The wearer of our gait-training exoskeleton stands on a metal foot plate in his own shoes. We need the layer that meets the floor: it must grip on smooth clinic floors and protect what lies above it.

Distances run from the ankle axis and the foot's centreline. The plate reaches from 78 mm behind to 200 mm ahead. Webbing loops, 25 mm wide, hang round its edges on both sides. Their middles are 40 mm behind, 48 ahead and 135 ahead, and they reach 47.5, 54.5 and 59.5 mm out. None of them may touch the floor. They hang 1.5 mm below the plate. A flat, 2 mm thick layer above yours will take your outline, with a notch for each loop, and the two are glued together.

The feet pass each other with 168 mm between their centrelines. The wearer weighs up to 100 kg. You have 3 mm of thickness. 40 a year, for left and right feet.

Rubber gives the grip, and 2 mm of it stays within the 3 mm allowed. At 40 a year the sheet is laser cut, with no die to pay for.

The outline follows the webbing loops rather than the plate. Its sides run straight from 50 mm off the centreline at the heel to 62 mm at the toes, which is about 2 mm outside the webbing at the tightest place. The sheet has no openings, so the loops are covered from below as well. Arcs close the ends, 2 mm beyond the plate, and the corners are rounded at 8 mm. That makes 282 x 124 mm, and leaves 168 - 124 = 44 mm between passing feet.

Both sides are alike, so the same piece fits the left and the right foot.

The part in CadQuery (millimetres):

```python
"""Tread."""

import cadquery as cq

TREAD_T = 2
WELT = (12, 2)  # added to the half widths in FOOT_STRAPS (38 and 50) for the tread's sides, and to the plate's ends
HEEL = (40, 38)
FOREFOOT = (-150, 50)
EAR_SLOT = (5, 30)
EAR_RIM = 4
EAR_TAB = EAR_SLOT[1] + 2 * EAR_RIM
FOOT_STRAPS = {"Heel": (40, 38, 52, -52), "Instep": (-48, 45, 89, 24), "Toe": (-135, 50, 55, 10)}
NOSE = FOREFOOT[1] - FOREFOOT[0]


def tread_plan():
    """It covers the plate and its webbing loops. The ankle axis is at Y = 0, and the toes point to -Y."""
    (heel, narrow, *_), (toe, wide, *_) = FOOT_STRAPS["Heel"], FOOT_STRAPS["Toe"]
    narrow, wide = narrow + WELT[0], wide + WELT[0]
    back, front = heel + EAR_TAB / 2, toe - EAR_TAB / 2
    return (
        cq.Workplane("XY")
        .moveTo(-narrow, back)
        .threePointArc((0, sum(HEEL) + WELT[1]), (narrow, back))
        .lineTo(wide, toe + EAR_TAB / 2)
        .lineTo(wide, front)
        .threePointArc((0, -NOSE - WELT[1]), (-wide, front))
        .lineTo(-wide, toe + EAR_TAB / 2)
        .close()
    )


result = tread_plan().extrude(TREAD_T).edges("|Z").edges(">Y or <Y").fillet(8)
```
